A robot vacuum cleaner rests on two swivelling casters, front and rear. One fork design must serve both. It holds the roller and turns with a steel stem.

All heights are from the floor, on the swivel axis:
- Roller: 24 mm diameter, 12 mm wide, running on a 3 × 20 mm pin that must not turn in the fork.
- Stem: 5 mm diameter, pressed in from below. Its head, 9 mm across, bears upward at height 27.
- Front bush: its lower face is at height 36, and the fork carries the load there.
- Rear: a coil spring of 10.4 mm inside diameter stands on the fork at height 29.5. The fork rises 8 mm with it.
- Bay: round, 44 mm across at height 14, narrowing upward by 1° a side.
- Load: 5.5 N down, and about 8 N backward at a 5 mm rug edge.
- Hair and lint are everywhere.
- 60,000 a year.

The fork turns against a bronze bush and grips two steel parts by press fit. Acetal slides well dry and keeps its grip, so I mould it in that.

The roller's pin sits 8 mm behind the swivel axis. That trail turns the caster into line, and the roller still swings within √(20² + 6²) = 20.9 mm of the axis, inside the 22 mm bay.

A disc 40 mm across and 2.5 mm thick fills most of the bay and keeps lint away from stem and spring. Its top is the spring's seat at 29.5 mm. The hub, 9.4 mm across, centres the spring and ends just under the front bush, so the same piece works at both ends.

Two legs, 3.4 mm thick at the disc and 3.1 mm at the pin, leave 0.4 to 0.6 mm beside the roller. They widen from 9 mm at the pin to 23 mm at the disc, where the backward pull bends them most. The holes are 2.92 mm for the pin and 4.9 mm at the waist for the stem, both tight.

CAD program (build123d, mm):

```python
"""Caster fork."""

import math
from build123d import *

DRAFT = 1.0
LEAST_DRAFT = 0.6
PIN = 3.0
TRAIL = 8
ROLLER_D = 24
ROLLER_WIDTH = 12
CASTER_BAY = 44
HUB_TOP = 36
FORK_ROOF = 27
FORK_THICK = 2.5
STEM_D = 5


def tan(degrees):
    return math.tan(math.radians(degrees))


def posts(spots, d, z0, z1, draft=0.0, mode=Mode.ADD, on=Plane.XY):
    """Round bosses or holes, d across at z0, that narrow toward z1."""
    way, length = on.z_dir * math.copysign(1, z1 - z0), abs(z1 - z0)
    feet = [Plane(on.from_local_coords((x, y, z0)), x_dir=on.x_dir, z_dir=way) for x, y in spots]
    add([Solid.make_cone(d / 2, d / 2 - length * tan(draft), length, foot) if draft else Solid.make_cylinder(d / 2, length, foot)
        for foot in feet], mode=mode)


def holes(spots, d, z0, z1, draft=0.0, on=Plane.XY):
    posts(spots, d, z0, z1, draft, Mode.SUBTRACT, on)


def mirrored(piece, about=Plane.YZ):
    with BuildPart() as image:
        mirror(piece, about)
    return image.part


cheek, axle = ROLLER_WIDTH / 2 + 0.4, (TRAIL, ROLLER_D / 2)
with BuildPart() as leg:
    with BuildSketch(Plane.YZ.offset(cheek)):
        with BuildLine():
            arc = CenterArc(axle, 4.5, 215, 135)
            Polyline(arc @ 1, (TRAIL + 7, FORK_ROOF), (-TRAIL, FORK_ROOF), arc @ 0)
        make_face()
    extrude(amount=3.4)
    draft(leg.faces().filter_by(Axis.X), Plane((0, 0, FORK_ROOF), z_dir=(0, 0, -1)), LEAST_DRAFT)
with BuildPart() as piece:
    posts([(0, 0)], CASTER_BAY - 4, FORK_ROOF, FORK_ROOF + FORK_THICK)
    posts([(0, 0)], STEM_D + 4.4, FORK_ROOF, HUB_TOP - 0.05, DRAFT)
    add([leg.part, mirrored(leg.part)])
    for end in (FORK_ROOF, HUB_TOP):
        holes([(0, 0)], STEM_D - 0.1, (FORK_ROOF + HUB_TOP) / 2, end, -LEAST_DRAFT)
    holes([axle], PIN - 0.08, -ROLLER_WIDTH, ROLLER_WIDTH, on=Plane.YZ)

result = piece.part
```
